Waves can force a boat's rudder round further than its servo should follow, so something must stop it mechanically. The servo steers 35° each way, and the stop should act at 40°. On the rudder's axis, a fixed tube of 35 mm diameter rises 20 mm above a plywood shelf. The shelf is 9 mm thick and has two M5 tee nuts for the stop, 19 mm to starboard of the axis and 44 mm ahead and astern of it. Over it swings the tiller, whose tail points to starboard when the rudder is amidships; it is 16 mm wide, ends in a half round 54 mm from the axis, and lies between 22.6 and 30.5 mm above the shelf. Allow for 6 N·m in either direction, again and again for six months, in damp salty air. The tiller's arm and the servo's linkage sweep the port side, at the tail's height and above; elsewhere other equipment starts 85 mm from the axis. One per boat makes 100 a year.

Repeated knocks from a steel tiller call for something tough that gives a little and doesn't rust, so the block is acetal. The tail's straight side meets it from 21 to 46 mm from the axis; at the middle, 33.5 mm, 6 N·m is about 180 N.

Both stops belong to one piece 30 mm thick, which stands on the shelf and overlaps the tail's height by 7.4 mm. A fan-shaped opening is the tail's own path, 40° each way, so the tail's straight side lands flat on the horn and not on a corner. The opening is 2 mm longer than the tail. Behind it, 10 mm of material ties the two horns together.

The outside is part of a 132 mm circle. A clearance of 5 mm round the rudder tube keeps the blows off it. One 5.5 mm hole in each horn takes a long screw into the shelf, with over 10 mm of acetal between hole and striking face. The flat outline is routed from plate without tooling.

The part in CadQuery (millimetres):

```python
"""Stop block. The tiller's tail swings between its horns, which stop a wave from turning the rudder further."""

import math

import cadquery as cq

TILLER_TAIL = 46
STOP_ANGLE = 40
STOP_D = 132
STOP_T = 30
TAIL_W = 16
RUDDER_TUBE_D = 35
STOP_SCREWS = [(-19, -44), (-19, 44)]

swing_r = TILLER_TAIL + 2
swing_x = -swing_r * math.cos(math.radians(STOP_ANGLE))
swing_y = swing_r * math.sin(math.radians(STOP_ANGLE))
swing = (
    cq.Workplane("XY")
    .moveTo(0, 0)
    .lineTo(swing_x, swing_y)
    .threePointArc((-swing_r, 0), (swing_x, -swing_y))
    .close()
    .offset2D(TAIL_W / 2)
    .extrude(STOP_T)
)

half = (
    cq.Workplane("XY")
    .box(STOP_D, STOP_D, STOP_T, centered=(False, True, False))
    .translate((-6 - STOP_D, 0, 0))
)
screws = cq.Workplane("XY").pushPoints(STOP_SCREWS).circle(2.75).extrude(STOP_T)

block = (
    cq.Workplane("XY")
    .circle(STOP_D / 2)
    .circle(RUDDER_TUBE_D / 2 + 5)
    .extrude(STOP_T)
    .intersect(half)
    .cut(swing)
    .cut(screws)
)

result = block
```
